- Turns air pressure into force in a 40 mm bore: 1,257 N forward, 1,056 N back at 1.0 MPa. No air may leak past or through it.
- Datum: its front face, which rests on a flat disc. The rod's 11.95 mm spigot stands 4 mm in from there, sealed by an 11.5 x 1.5 O-ring.
- An M8 x 30 low-head screw from behind, head 13 x 5 mm, pulls it onto the rod.
- It holds a magnet ring, 38 x 30 x 3 mm, against the disc.
- It carries a piston seal, 40 x 32 x 2.2 mm, and a split wear ring for a groove 36.9 mm at the root and 2.5 mm wide.
- A soft bumper, 36 mm across and 3 mm thick, snaps on behind; its lip is 21 mm in bore and 1 mm thick.
- 3,000 a year, unoiled air.

A short piston saves length in the whole cylinder, so the rings are packed closely: a 3.2 mm hub for the magnet, then two 2.5 mm grooves between 1.1 mm lands. That makes 11.5 mm, plus a 2 mm boss for the bumper.

It is turned from 6061-T6 bar, with hub, grooves and rod socket in one chucking so that they run true. The outside is 39.4 mm; the wear ring touches the bore and the metal does not.

The hub is 29.8 mm, and 0.2 mm longer than the magnet, so the clamp load bypasses the magnet. The O-ring sits in a recess at the socket's mouth, closed by the disc.

The screw head sinks flush into the boss, leaving a 4 mm web. At 11 kN of clamp load the web shears at 11,000/(π x 12 x 4) = 73 MPa. The boss is 22.4 mm over a 21 mm undercut, which holds the bumper's lip.

The model, in CadQuery:

```python
"""Piston."""

import cadquery as cq

BORE = 40
STROKE = 200
OVERTRAVEL = 0.1
EDGE = 0.3
LENGTH = 244
COVER_SUNK = 5.7
GASKET_DEPTH = 1.15
GASKET_W = 2.1
ROD_CLEAR = 9
SPIGOT_D = 12
COVER_T = 5.7
COLLAR_T = 6.8
BUMPER_T = 3
BOSS_D, BOSS_H, UNDERCUT_D, UNDERCUT_W = 22.4, 2, 21, 1.1  # the bumper snaps over this boss
PISTON_D, RETAINER_T, LAND = 39.4, 2.5, 1.1
MAGNET_BORE = 30
MAGNET_T = 3
HUB_PLAY = 0.2
SEAL_ROOT_D = 32
GROOVE_W = 2.5
WEAR_ROOT_D = 36.9
PISTON_SOCKET, SCREW_CBORE_D = 4.5, 14
SCREW_HEAD_H = 5
TRAVEL = STROKE + OVERTRAVEL
SHOULDER_Y = COVER_SUNK + COLLAR_T + BUMPER_T + TRAVEL
PISTON_Y = SHOULDER_Y + RETAINER_T
PISTON_L = LENGTH - COVER_SUNK - COVER_T - BUMPER_T - PISTON_Y
HUB_L = MAGNET_T + HUB_PLAY
SEAL_GROOVE = HUB_L + LAND
WEAR_GROOVE = SEAL_GROOVE + GROOVE_W + LAND


def plain_ring(outer, inner, length):
    return cq.Workplane("XY").circle(outer / 2).circle(inner / 2).extrude(length)


def bumper_boss():
    return (
        cq.Workplane("XY")
        .circle(UNDERCUT_D / 2)
        .extrude(UNDERCUT_W)
        .faces(">Z")
        .workplane()
        .circle(BOSS_D / 2)
        .extrude(BOSS_H - UNDERCUT_W)
        .faces(">Z")
        .edges()
        .chamfer(EDGE)
    )


grooves = {SEAL_GROOVE: plain_ring(BORE, SEAL_ROOT_D, GROOVE_W), WEAR_GROOVE: plain_ring(BORE, WEAR_ROOT_D, GROOVE_W)}
boss = bumper_boss()
hub = cq.Workplane("XY").circle((MAGNET_BORE - HUB_PLAY) / 2).extrude(HUB_L)
piston = (
    cq.Workplane("XY", origin=(0, 0, HUB_L))
    .circle(PISTON_D / 2)
    .extrude(PISTON_L - HUB_L)
    .edges("%CIRCLE")
    .chamfer(EDGE)
    .union(hub)
    .union(boss.translate((0, 0, PISTON_L)))
)
for z, groove in grooves.items():
    piston = piston.cut(groove.translate((0, 0, z)))
piston = (
    piston.faces(">Z")
    .workplane(origin=(0, 0, 0))
    .cboreHole(ROD_CLEAR, SCREW_CBORE_D, SCREW_HEAD_H)
    .cut(cq.Workplane("XY").circle(SPIGOT_D / 2).extrude(PISTON_SOCKET))
    .cut(cq.Workplane("XY").circle(SPIGOT_D / 2 + GASKET_DEPTH).extrude(GASKET_W))
)

result = piston
```
